In a small robot arm, a servo carries one side of each of two joints, and this part is the bearing on the other side. With z = 0 on the outer face of the fork's cheek and z pointing inward, the cheek is 7.5 mm thick and has a right-hand round thread of mean radius 5.5 mm and pitch 2.5 mm. The link that turns inside the fork begins at z = 8 mm, with a bore 9.3 mm across and 5.5 mm deep.

A screw with a 4 mm head must still be driven along the axis from outside, after this part is in. The links beyond weigh up to 0.9 N. Trainees have 5 mm hexagon keys. With two in each arm, that makes 100 a year.

One plug can be screw, journal and driver guide together. It is threaded for the cheek's 7.5 mm, then runs on as a plain 9 mm journal to z = 13. That puts 5 mm of it in the link's bore, with 0.3 mm of play on the diameter and 0.5 mm left at the end.

A 5 mm hole right through passes the screw's head and leaves a journal wall of 2 mm, ample for under 1 N. The same hole widens to a hexagon, 5.2 mm across flats and 5 mm deep, for the key. The head is 15 mm across and 2 mm thick, with ten flutes for fingers, and stops against the cheek.

I print it solid in PLA, head down. Thread and journal then stand upright and come out round without support.

CAD program (FreeCAD, mm):

```python
"""Pivot cap."""

import math
import FreeCAD as App
import Part
from FreeCAD import Vector

SIDE_PLAY = 0.5  # beside a piece that a horn holds along its axis
LEAD_IN = 0.5
THREAD_DEPTH = 1  # round printed threads
THREAD_PLAY, THREAD_LEAD_IN = 0.25, 1.8
DRIVER_HOLE = 5  # way for the horn screw and its driver
BEAM = 20
FORK_FAR = 18
GAP_FAR = BEAM / 2 + SIDE_PLAY
JOURNAL_D, JOURNAL_L = 9, 5
PIVOT_THREAD_R, PIVOT_PITCH = 5.4, 2.5  # mean radius
PIVOT_HEAD_D, PIVOT_HEAD_H = 15, 2
PIVOT_SOCKET, PIVOT_SOCKET_L = 5.2, 5  # for a 5 mm hexagon key, ISO 2936
PIVOT_FLUTES, PIVOT_FLUTE_R = 10, 1.2


def round_thread(mean_r, pitch, start, turns, inside=False):
    """A right-hand round thread along z, from start pitches on: an off-centre circle whose centre goes round once a pitch."""
    radius = mean_r + THREAD_PLAY / 2 * (1 if inside else -1)
    sections = []
    for k in range(8 * start, 8 * (start + turns) + 1):
        angle = math.radians(45 * k)
        centre = Vector(THREAD_DEPTH / 2 * math.cos(angle), THREAD_DEPTH / 2 * math.sin(angle), k * pitch / 8)
        sections.append(Part.Wire(Part.Circle(centre, Vector(0, 0, 1), radius).toShape()))
    return Part.makeLoft(sections, True)


def threaded_stud(mean_r, pitch, length):
    """An outside thread from z = 0 to length, with a lead-in at its top."""
    crest = mean_r + THREAD_DEPTH
    points = [(0, 0), (crest, 0), (crest, length - THREAD_LEAD_IN), (crest - THREAD_LEAD_IN, length), (0, length), (0, 0)]
    profile = Part.Face(Part.makePolygon([Vector(x, 0, z) for x, z in points]))
    stud = profile.revolve(Vector(0, 0, 0), Vector(0, 0, 1), 360)
    return stud.common(round_thread(mean_r, pitch, -1, math.ceil(length / pitch) + 2))


def fluted_head():
    head = Part.makeCylinder(PIVOT_HEAD_D / 2, PIVOT_HEAD_H, Vector(0, 0, -PIVOT_HEAD_H))
    flutes = []
    for i in range(PIVOT_FLUTES):
        angle = 2 * math.pi * i / PIVOT_FLUTES
        r = (PIVOT_HEAD_D + PIVOT_FLUTE_R) / 2
        base = Vector(r * math.cos(angle), r * math.sin(angle), -PIVOT_HEAD_H - 1)
        flutes.append(Part.makeCylinder(PIVOT_FLUTE_R, PIVOT_HEAD_H + 2, base))
    return head.cut(flutes)


# screws into the far cheek; its plain end is the journal on which the tongue turns, and the horn screw goes in through its bore
cheek = FORK_FAR - GAP_FAR
head, stud = fluted_head(), threaded_stud(PIVOT_THREAD_R, PIVOT_PITCH, cheek)
journal_top = cheek + SIDE_PLAY + JOURNAL_L
journal = Part.makeCylinder(JOURNAL_D / 2, journal_top)
journal = journal.makeChamfer(LEAD_IN, [e for e in journal.Edges if abs(e.CenterOfMass.z - journal_top) < 1e-6])
cap = head.multiFuse([stud, journal]).removeSplitter()

bore = Part.makeCylinder(DRIVER_HOLE / 2, journal_top + PIVOT_HEAD_H + 2, Vector(0, 0, -PIVOT_HEAD_H - 1))
cap = cap.cut(bore)

corner_r = PIVOT_SOCKET / 2 / math.cos(math.pi / 6)
corners = [
    Vector(corner_r * math.cos(math.radians(60 * i)), corner_r * math.sin(math.radians(60 * i)), -PIVOT_HEAD_H)
    for i in range(6)
]
socket = Part.Face(Part.makePolygon(corners + corners[:1])).extrude(Vector(0, 0, PIVOT_SOCKET_L))
cap = cap.cut(socket)

cap = cap.cut(Part.makeCone(DRIVER_HOLE / 2 + 2 * LEAD_IN, DRIVER_HOLE / 2, 2 * LEAD_IN, Vector(0, 0, -PIVOT_HEAD_H)))

result = cap.removeSplitter()
Part.show(result)
```
